Pallets are pushed along the side of a robot cell until they meet a stop. The stop sits on a cross beam, 50 mm wide with edges rounded by 6 mm, whose top is 120 mm above the floor. Two M8 threads are ready in the beam's middle line, 94 mm apart; their midpoint is the datum. The pallet's end must come to rest 205 mm in front of that line.

What arrives there is the end of a Euro pallet's middle top board, 145 mm wide, between 122 and 144 mm above the floor. A pallet truck pushes with about 1 kN. Sooner or later someone will also step on the stop's free end, so count on another 1 kN downward. The position should be adjustable by a millimetre. We build 200 a year.

A flat plate on top of the beam lies at the right height: 8 mm thick, it spans 120 to 128 mm and meets the board's end with 6 mm of its edge. The push runs along the plate, which hardly notices it.

The foot decides the thickness. The plate stands out 186 mm from the flat of the beam's top, so 1 kN at the tip gives 186 N m there. At 140 mm wide and 8 mm thick that is 125 MPa, about half of S235's yield. At 6 mm it would be 221 MPa, with no margin left. The two bolts, 19 mm behind that flat's edge, then take 4.9 kN each, which suits M8.

The plate is 230 x 140 mm, laser-cut, with 10 mm corners to spare shins. Its 10 mm holes give the M8 bolts 1 mm each way.

The model, in build123d:

```python
"""Pallet stop."""

import math
from types import SimpleNamespace
from build123d import *

TUBE_T = 3
SILL_W = 50
STOP = (230, 140)
STOP_T = 8
STOP_PITCH = 94
PITCH = {2: 0.4, 3: 0.5, 4: 0.7, 5: 0.8, 6: 1, 8: 1.25, 10: 1.5, 12: 1.75, 16: 2, 20: 2.5}
DOWN = (0, 0, -1)


def outline(corners):
    """A face through corners (x, y) or (x, y, radius)."""
    edges, ends = [], []
    for before, here, after in zip([corners[-1], *corners], corners, [*corners[1:], corners[0]]):
        p, r = Vector(*here[:2]), here[2] if len(here) > 2 else 0
        if not r:
            ends.append((p, p))
            continue
        a, b = (Vector(*before[:2]) - p).normalized(), (Vector(*after[:2]) - p).normalized()
        half = math.acos(a.dot(b)) / 2
        ends.append((p + a * (r / math.tan(half)), p + b * (r / math.tan(half))))
        edges.append(Edge.make_three_point_arc(ends[-1][0], p + (a + b).normalized() * (r / math.sin(half) - r), ends[-1][1]))
    edges += [Edge.make_line(p[1], q[0]) for p, q in zip(ends, [*ends[1:], ends[0]]) if (p[1] - q[0]).length > 1e-6]
    face = Face(Wire.combine(edges)[0])
    return face if face.normal_at().Z > 0 else -face


def oblong(length, width, r=0, at=(0, 0)):
    return outline([(at[0] + a * length / 2, at[1] + b * width / 2, r) for a, b in ((-1, -1), (1, -1), (1, 1), (-1, 1))])


def half_section(steps):
    """What a round piece is revolved from: corners (diameter, z), or (diameter, z, chamfer)."""
    corners = []
    for before, here, after in zip([steps[-1], *steps], steps, [*steps[1:], steps[0]]):
        p = Vector(here[0] / 2, here[1])
        cut = [p + (Vector(q[0] / 2, q[1]) - p).normalized() * here[2] for q in (before, after)] if len(here) > 2 else [p]
        corners += [(q.X, q.Y) for q in cut if not corners or math.dist(corners[-1], (q.X, q.Y)) > 1e-6]
    return Plane.XZ * outline(corners)


def spun(steps):
    return Solid.revolve(half_section(steps), 360, Axis.Z)


def facing(at, out):
    """The place at a point whose z looks along out."""
    return Plane(at, z_dir=out).location


def drill(piece, points, along, d=0, depth=0, tap=0, pitch=0, through=False, sink=0, counterbore=None, ream=False):
    """Holes from points along a direction (one, or one each). A tapped hole is drawn at its major diameter as deep as depth."""
    pitch = pitch or PITCH.get(tap, 0)
    d = round(tap - pitch, 2) if tap else d
    deep = depth + (2.5 * pitch if tap and not through else 0)
    steps = [(0, 0), *([(sink, 0), (tap or d, (d - sink) / 2)] if sink else [(counterbore[0], 0), (counterbore[0], -counterbore[1]), (d, -counterbore[1])] if counterbore else [(tap or d, 0)])]
    steps += [(tap or d, -depth), (0, -depth)] if through else [*([(tap, -depth), (d, -depth)] if tap else []), (d, -deep), (0, -deep - 0.3 * d)]
    tool, ways = spun(steps), along if isinstance(along, list) else [along] * len(points)
    add([tool.moved(facing(p, -Vector(w))) for p, w in zip(points, ways)], mode=Mode.SUBTRACT)
    piece.holes = getattr(piece, "holes", []) + [
        SimpleNamespace(at=tuple(p), along=tuple(w), d=d, depth=depth, deep=deep, tap=tap, pitch=pitch, through=through, sink=sink, counterbore=counterbore, ream=ream)
        for p, w in zip(points, ways)]


def finished(piece):
    """The solid, with the turned section and the holes that its programs are written from."""
    part = piece.part
    part.profile, part.holes = getattr(piece, "section", None), getattr(piece, "holes", [])
    return part


def wall_holes(piece, points, along, wall=TUBE_T, **sizes):
    drill(piece, points, along, depth=wall, through=True, **sizes)


shape = oblong(*STOP, 10, (SILL_W / 2 - STOP[0] / 2, 0))
t = STOP_T
holes = [(10, [(0, y) for y in (-STOP_PITCH / 2, STOP_PITCH / 2)])]
taps = ()

with BuildPart() as plate:
    with BuildSketch():
        add(shape)
        for d, points in holes:
            with Locations(*[p[:2] for p in points]):
                Circle(d / 2, mode=Mode.SUBTRACT)
    extrude(amount=t)
    for size, points in taps:
        wall_holes(plate, [(*p[:2], t) for p in points], DOWN, t, tap=size)

result = finished(plate)
```
